An ultrasonic module has to look forward from the front edge of a robot car's upper platform. Pupils fit it by hand and can take it out again. Datum: the middle of the platform's front edge, on its top face; mm.

- Module: a board 45 x 20, standing upright. Two aluminium cans face forward, 26 apart and 11.5 long, 16 in diameter; the first 3.5 from the board are 17 in diameter.
- Scatter between makers: 0.2 on the cans' diameter, 0.3 on their spacing. It must hold them all without rattling.
- Can axes: 23 up. The module is pushed in from the rear.
- Platform holes for 2.2 x 6 screws: 7.3 to each side, 5.15 back.
- A circuit board begins 14.5 back.
- The module weighs about 8 g, and its plugs are pushed on from above.
- Pupils should see the module behind the bracket.
- 5,000 a year.

A plain hole can't both take the scatter and grip, so each can gets a sprung ring. The bores are 16.6 mm and by themselves would pass every can. Inside, a flat and a round pad face each other across 15.65 mm, which is 0.35 less than the can. A 1 mm slit in the ring's outer side lets it open. On a 16 mm can I estimate 4.5 N of grip at 0.5% strain. A 15.8 mm can is still squeezed by 0.15 mm, with 2 N; a 16.2 mm can by 0.55 mm, with 7 N at 0.8% strain, if the cans are 26 mm apart.

As drawn, the bracket doesn't take the widest cans at their closest spacing, 25.7 mm. The flats lie below and inside the cans, at 45°. Resting on both, each can moves 0.275 + 0.3 / √2 = 0.49 mm up and inwards, where the bore leaves only 0.2 mm and the ring, close to its root, hardly gives. Flat and pad must both move 0.3 mm down and inwards: the can then needs 0.19 mm there, and the 15.65 mm between them stays. This is to be tested with the widest cans at their closest spacing, since acrylic is brittle.

Acrylic is clear, so the module stays in view. One moulding holds the upright, 1.4 mm thick, and the foot. The rings are 24 mm across outside, which leaves 3.7 mm round the bores.

The bores widen to the rear and lead the cans in. The 17 mm steps stop against the upright's back, and the cans stand out 6.6 mm in front. The foot reaches 10 mm back, short of the circuit board, with two 2.4 mm holes. A 0.8 mm fillet strengthens the corner that bends when plugs are pushed on.

CAD program (build123d, mm):

```python
"""Rangefinder bracket. The upright lies in the xy plane with its front at z = 0; the foot rises along z. Each can is gripped between a flat and the pad of its sprung lobe."""

import math
from build123d import *

ON = (Align.CENTER, Align.CENTER, Align.MIN)
DRAFT = 0.6
CLEAR_D = 2.4
DECK_L = 117
GRID = 4.85  # the platform's holes lie on a square grid of this pitch, with a second one in its middles
CAN_X = 13
SONAR_CAN_D = 16
MOUNT_T, MOUNT_FOOT, LOBE_R, LOBE_Z, LOBE_NOTCH_R = 1.4, 10, 12, 23, 2
MOUNT_FILLET, CAN_PLAY = 0.8, 0.6  # without the flats, the bores take cans that are 0.2 off in diameter and 0.3 in pitch
JAW_SLIT, JAW_PAD_R, JAW_PRESS, JAW_ANGLE = 1, 2, 0.35, 45  # a slit lets each lobe spring on a 16 mm can with 4.5 N, at 0.5% strain; on a 16.2 mm can with 7 N, at 0.8%
MOUNT_HOLE_X, MOUNT_HOLE_Y = 1.5 * GRID, -11 * GRID
MOUNT_Y = -DECK_L / 2


def polar(r, angle):
    return r * math.cos(angle), r * math.sin(angle)


def lean(height):
    return height * math.tan(math.radians(DRAFT))


reach, can, jaw, bore = CAN_X + LOBE_R, SONAR_CAN_D / 2, (SONAR_CAN_D - JAW_PRESS) / 2, (SONAR_CAN_D + CAN_PLAY) / 2
notch_y = LOBE_Z + math.sqrt((LOBE_R + LOBE_NOTCH_R) ** 2 - CAN_X ** 2)
web_y = LOBE_Z + (notch_y - LOBE_Z) * LOBE_R / (LOBE_R + LOBE_NOTCH_R)
pad_x, pad_y = polar(jaw + JAW_PAD_R, math.radians(JAW_ANGLE))
with BuildPart() as bracket:
    with BuildSketch():
        Rectangle(2 * reach, LOBE_Z, align=(Align.CENTER, Align.MIN))
        Rectangle(2 * CAN_X, web_y, align=(Align.CENTER, Align.MIN))
        for way in (1, -1):
            with Locations((way * CAN_X, LOBE_Z)):
                Circle(LOBE_R)
                Circle(bore, mode=Mode.SUBTRACT)
                with Locations(Rot(0, 0, way * (JAW_ANGLE - 90)) * Pos(0, -jaw)):
                    Rectangle(can, 2 * CAN_PLAY, align=(Align.CENTER, Align.MAX))
                with Locations((way * pad_x, pad_y)):
                    Circle(JAW_PAD_R)
                with Locations((way * LOBE_R, 0)):
                    Rectangle(can + 2, JAW_SLIT, mode=Mode.SUBTRACT)
        with Locations((0, notch_y)):
            Circle(LOBE_NOTCH_R, mode=Mode.SUBTRACT)
    extrude(amount=MOUNT_T)
    with Locations(*[(x, LOBE_Z, MOUNT_T / 2) for x in (CAN_X, -CAN_X)]):
        Cone(jaw - 0.1, bore + 0.05, MOUNT_T / 2, align=ON, mode=Mode.SUBTRACT)
    for z in (MOUNT_T, MOUNT_FOOT):
        with BuildSketch(Plane.XY.offset(z)):
            Rectangle(2 * (reach - lean(z - MOUNT_T)), MOUNT_T + lean(MOUNT_HOLE_Y - MOUNT_Y - z), align=(Align.CENTER, Align.MIN))
    loft()
    corner = bracket.edges().filter_by(Axis.X).sort_by_distance((0, MOUNT_T, MOUNT_T))[0]
    fillet(corner, MOUNT_FILLET)
    with Locations(*[(x, 0, MOUNT_HOLE_Y - MOUNT_Y) for x in (MOUNT_HOLE_X, -MOUNT_HOLE_X)]):
        Cylinder(CLEAR_D / 2, 4 * MOUNT_T, rotation=(90, 0, 0), mode=Mode.SUBTRACT)

result = bracket.part
```
